A long plastic cover closes a cable channel in a robot's cast arm, and needs a seal against dust and splashes (IP54). The cover comes off for service.

The casting's rim is flat. Its outline has two round ends, R48 and R42, with centres 284 mm apart, joined by straight tangents. The cover follows the same outline with a 2.8 mm wall, and its edge stands 1 mm above the rim. Nine screw posts, Ø7.4, reach down to the casting; their centres are 7.5 mm in from the outline. The posts carry the screws' force and fix that 1 mm.

Nothing may show outside the outline. The casting is painted. Quantity: 400 a year.

The posts already fix the gap at 1 mm, so the seal only has to fill it with a light, even push. Closed-cell EPDM foam does that. At 1.5 mm free height it is squeezed by a third, which also takes up small waves in the painted rim and the cover's edge.

The ring starts 0.2 mm inside the outline, so that it doesn't show, and is 3.1 mm wide. Its inner edge is therefore 3.3 mm in. That covers the cover's 2.8 mm wall and stays 0.5 mm clear of the posts, which begin 7.5 - 3.7 = 3.8 mm in. No screw passes through the foam, so it needs no holes.

It is cut in one piece on a steel-rule die, so there is no joint to leak. An adhesive back holds it on the casting when the cover comes off.

The model, in FreeCAD:

```python
"""Upper arm gasket."""

import math

import FreeCAD as App
import Part
from FreeCAD import Vector

UPPER_ARM = 290
ARM_HUBS = (46.5, 48, 10), (42.7, 42, -4)  # shoulder and elbow: the radius at the seam and at the rim, and how far that end leans toward the middle
GASKET_INSET = 0.2
GASKET_W = 3.1
FOAM_T = 1.5
ARM_START = ARM_HUBS[0][2]
ARM_ENDS = ARM_HUBS[0][1], ARM_HUBS[1][1], UPPER_ARM - ARM_START - ARM_HUBS[1][2]


def polar(r, degrees):
    return r * math.cos(math.radians(degrees)), r * math.sin(math.radians(degrees))


def link_outline(ends, inset=0.0):
    """Two round ends and the tangents between them, along x."""
    r0, r1, length = ends[0] - inset, ends[1] - inset, ends[2]
    angle = math.degrees(math.acos((r0 - r1) / length))
    (x0, y0), (x1, y1) = polar(r0, angle), polar(r1, angle)
    top0, bottom0 = Vector(x0, y0, 0), Vector(x0, -y0, 0)
    top1, bottom1 = Vector(length + x1, y1, 0), Vector(length + x1, -y1, 0)
    outline = [
        Part.Arc(top0, Vector(-r0, 0, 0), bottom0),
        Part.LineSegment(bottom0, bottom1),
        Part.Arc(bottom1, Vector(length + r1, 0, 0), top1),
        Part.LineSegment(top1, top0),
    ]
    return Part.Face(Part.Wire([curve.toShape() for curve in outline]))


ends = ARM_ENDS

outer = link_outline(ends, GASKET_INSET).extrude(Vector(0, 0, FOAM_T))
inner = link_outline(ends, GASKET_INSET + GASKET_W).extrude(Vector(0, 0, FOAM_T))
gasket = outer.cut(inner)

result = gasket
Part.show(result)
```
